When a pool robot runs along a wall, its lower corners touch first and must mark neither tiles nor liner. This bumper sits at the rear right corner, and at the front left when turned round, so 24,000 are needed a year. From the robot's centre and the pool floor, it lies on a 3 mm cover whose face is at x 226 and whose lower edge is at z 45, rising to z 66 beyond y 197. The cover has two 5.1 mm holes at y/z 147/65 and 173/70. Two screw heads, 6.7 mm across and 2.9 mm high, stand on it at 158/75 and 156/53 and should be hidden. Keep within y 230 and x 260, and at least 20 mm off the floor. At worst, 26 kg arrives at 0.29 m/s.

The blow is 0.5 x 26 x 0.29² = 1.1 J. A hollow cushion absorbs it by folding: there are 5.5 mm between the cover's face and the inside of the bumper's crown, less 2.9 mm for the screw heads, so the mean force is about 420 N if all the rest is used.

I mould it in TPU, which is soft, tough and doesn't mark. The wall is 2.5 mm at the crown and thins to under 2 mm in places round the sides. The crown stands 8 mm proud, at x 234. The outline covers y 135 to 215 and z 27 to 89, which hides both screw heads with 2.6 mm to spare above them. Below the cover's edge the bumper wraps inward to x 214.

Two 5 mm pegs push through the cover and hold with barbs 5.9 mm across. A 2 mm bore lets each barb squeeze through its hole, and lets the mould strip it without slides, once the pin that forms the bore has been drawn back.

The part in CadQuery (millimetres):

```python
"""Mirrored bumper."""

import math
import cadquery as cq

WALL = 3
SHUT_LEAN = 3.5
COVER_X = 226
SKIRT_Z, NOTCH_Y, NOTCH_Z, LEG_Y, LEG_Z = 45, 52, 52, 197, 66
BUMPER = [(160, 90), (181, 85), (197, 72), (210, 66), (215, 53), (209, 37), (192, 28), (168, 28), (145, 39), (134, 60), (141, 80)]  # y, z
BUMPER_ROWS = [(214, 1, 1), (223, 0.965, 0.975), (230, 0.84, 0.91), (234, 0.6, 0.74)]  # x, scale in y and z
BUMPER_CENTRE, BUMPER_WALL = (150, 63), 2.5
BUMPER_PEGS, BUMPER_PEG_D = [(147, 65), (173, 70)], 5


def rise(length, angle):
    return abs(length) * math.tan(math.radians(angle))


def across(x):
    """The plane at x, with y and z as its coordinates."""
    return cq.Workplane("YZ", origin=(x, 0, 0))


def skirt_line(x, grow=0):
    """All that lies under the side cover's lower edge."""
    half = [(NOTCH_Y - 5, NOTCH_Z), (NOTCH_Y + 5, SKIRT_Z), (LEG_Y - 12, SKIRT_Z), (LEG_Y, SKIRT_Z + 9), (LEG_Y + 1, LEG_Z), (240, LEG_Z), (240, 0)]
    half = [(y + grow, z - grow) for y, z in half]
    return across(x).polyline(half + [(-y, z) for y, z in half[::-1]]).close().val()


def bumper_body(inset=0):
    """The front right bumper as a solid."""
    cy, cz = BUMPER_CENTRE
    rows = []
    for (x, ky, kz), sink in zip(BUMPER_ROWS, (0.4, 0.3, 0.6, 1)):
        spots = [cq.Vector((y - cy) * ky, (z - cz) * kz) for y, z in BUMPER]
        spots = [v - v.normalized() * inset for v in spots]
        row = across(x - inset * sink).spline(
            [(-cy - v.x, cz + v.y) for v in spots],
            periodic=True,
            parameters=list(range(len(spots) + 1)),
            makeWire=True,
        )
        rows.append(row.val())
    return cq.Workplane(obj=cq.Solid.makeLoft(rows))


def behind_cover():
    skirt = cq.Solid.makeLoft([skirt_line(x, 0.3 + rise(COVER_X - x, SHUT_LEAN)) for x in (200, COVER_X)], True)
    return (
        cq.Workplane("XY")
        .box(COVER_X - 200, 240, 115, centered=False)
        .translate((200, -240, 5))
        .cut(cq.Workplane(obj=skirt))
    )


def make_bumper():
    r, inside = BUMPER_PEG_D / 2, COVER_X - WALL - 0.1
    bumper = bumper_body().cut(bumper_body(BUMPER_WALL)).cut(behind_cover())
    for y, z in BUMPER_PEGS:  # barbed pegs
        barb = cq.Solid.makeCone(r + 0.45, r - 0.5, 3, cq.Vector(inside, -y, z), cq.Vector(-1, 0, 0))
        stem = (
            across(inside)
            .moveTo(-y, z)
            .circle(r)
            .extrude(12)
            .union(cq.Workplane(obj=barb))
            .cut(across(inside - 4).moveTo(-y, z).circle(1).extrude(20))
        )
        bumper = bumper.union(stem.intersect(bumper_body(BUMPER_WALL / 2)))
    return bumper


result = make_bumper().mirror("XZ")
```
